A robot's drive shaft leaves its grease-filled gear case through a lip seal on each side, with mud and grit outside. The shaft is 15 mm, of soft stainless steel, and would soon be grooved. We want a replaceable running surface for the lip.

Positions count along the shaft from the gear case's middle. The bearing's inner ring ends at 25 mm and the wheel hub begins at 31. The part is clamped between them with 9 kN and turns with the shaft at up to 105 rpm. The seal is 20 x 26 x 4 and sits from 26 to 30 mm. The part is pushed in from the wheel's side, through the seal that is already fitted. No water may creep along the shaft under it. 240 a year.

Grit under the lip calls for a hard surface, so I take stainless 420, turned, hardened, then ground on the bore and the seal land.

Its neighbours set the length at 6 mm and the outside at 20 mm. The bore is 15.03 mm, which slides onto the shaft by hand. To stop water creeping along the shaft, a recess 16.6 mm across and 1.3 deep at the bearing end holds a 15 x 1 O-ring, squeezed by about a fifth.

The same end is tapered from 20 to 19 mm over 1 mm. It goes through the seal first, and the taper spreads the lip without cutting it.

Taper and recess leave the smallest ring at that end face: 19 outside, 16.6 inside, or 67 mm². The 9 kN clamp gives 134 MPa, which hardened 420 carries easily.

The part in CadQuery (millimetres):

```python
"""Seal sleeve."""

import cadquery as cq

DRIVE_HUB = (31, 43)
SHAFT_D = 15
SHAFT_BEARING = (15, 32, 9)
SHAFT_SEAT = 16
SEAL = (20, 26, 4)
SLEEVE_RECESS = (16.6, 1.3)  # for an O-ring 15 x 1


def half_section(outside, inside):
    """The section of a round piece about Z: its outside and its bore as (diameter, z), both with z rising."""
    points = [(d / 2, z) for d, z in [*outside, *inside[::-1]]]
    return cq.Workplane("XZ").polyline(points).close()


def steps(start, *lengths):
    """A stepped outline from z = start: (diameter, z at which it ends)."""
    starts = [start, *(z for _, z in lengths)]
    return [(d, at) for (d, z), before in zip(lengths, starts) for at in (before, z)]


SLEEVE_AT, SLEEVE_BORE = SHAFT_SEAT + SHAFT_BEARING[2], SHAFT_D + 0.03
SLEEVE = [(SEAL[0] - 1, SLEEVE_AT), *steps(SLEEVE_AT + 1, (SEAL[0], DRIVE_HUB[0]))]
SLEEVE_INSIDE = steps(SLEEVE_AT, (SLEEVE_RECESS[0], SLEEVE_AT + SLEEVE_RECESS[1]), (SLEEVE_BORE, DRIVE_HUB[0]))


def make_seal_sleeve():
    """The lip seal runs on it, and an O-ring seals it to the shaft."""
    return half_section(SLEEVE, SLEEVE_INSIDE).revolve(360, (0, 0, 0), (0, 1, 0))


result = make_seal_sleeve()
```
